The power transistors on a robot drive's circuit board give off 12 W in a closed housing. Lead it into the aluminium cap below. The cap's top is z = 0 and the joint's axis is the origin.

The board's underside is at z = 15.6. The heat comes out over an area 19 mm wide and 54 long, centred at x = 25.7, y = 0, with the length along y. The solder side there is live; a soft insulating pad of 3 W/m K, 0.6 mm thick and best squeezed to 0.5, goes against it. In between lies a second board, 62 mm across, its top at z = 8.6, with parts up to 3 mm high. The cap has M3 threads at x = 25.7, y = ±35, and the upper board has holes above them. The board must not be bent when it is screwed down. Three drives in each arm need one: 1800 a year.

The heat has to get past a board that lies in the way, so the part is a bridge: two legs beyond the lower board's edge and a shelf across it. It is sawn from flat 6061 bar, 19 wide, whose drawn sides stay as they are, and milled above and below.

The legs stand 56 apart and are 11 long, each with a 3.4 hole for a screw that goes down through the upper board. Their tops are at 15.6, so the board rests on metal exactly where it is clamped, and isn't bent.

The shelf is 3 thick, with its underside at 12.1, which leaves 3.5 over the lower board. Its top lies 0.5 below the legs' tops, and that step sets the pad's squeeze. With 6 W flowing to each leg, the shelf's middle is 6 × 0.028 / (2 × 167 × 57e-6) = 9 K warmer than its ends. The pad adds about 2 K.

CAD program (CadQuery, mm):

```python
"""Heat bridge. Leads the transistors' heat over the lower board and down into the cap."""

import cadquery as cq

METRIC_CLEAR = {2: 2.4, 2.5: 2.9, 3: 3.4, 4: 4.5, 5: 5.5, 6: 6.6}
STANDOFF_HEIGHT = 7
BOARD = 1.6


class BRIDGE:
    x = 25.7
    width = 19
    length = 78
    span = 56
    shelf = 3
    height = 2 * STANDOFF_HEIGHT + BOARD
    pad = 0.5
    screw = (3, 25)
    screw_y = 35


UP = (True, True, False)


def bridge_screws():
    return [(BRIDGE.x, side * BRIDGE.screw_y) for side in (1, -1)]


b = BRIDGE
opening = cq.Workplane("XY", origin=(b.x, 0, 0)).box(b.width, b.span, b.height - b.pad - b.shelf, centered=UP)
pad = cq.Workplane("XY", origin=(b.x, 0, b.height - b.pad)).box(b.width, b.span, b.pad, centered=UP)

bridge = (
    cq.Workplane("XY", origin=(b.x, 0, 0))
    .box(b.width, b.length, b.height, centered=UP)
    .cut(opening)
    .cut(pad)
    .copyWorkplane(cq.Workplane("XY", origin=(0, 0, b.height)))
    .pushPoints(bridge_screws())
    .hole(METRIC_CLEAR[b.screw[0]])
)

result = bridge
```
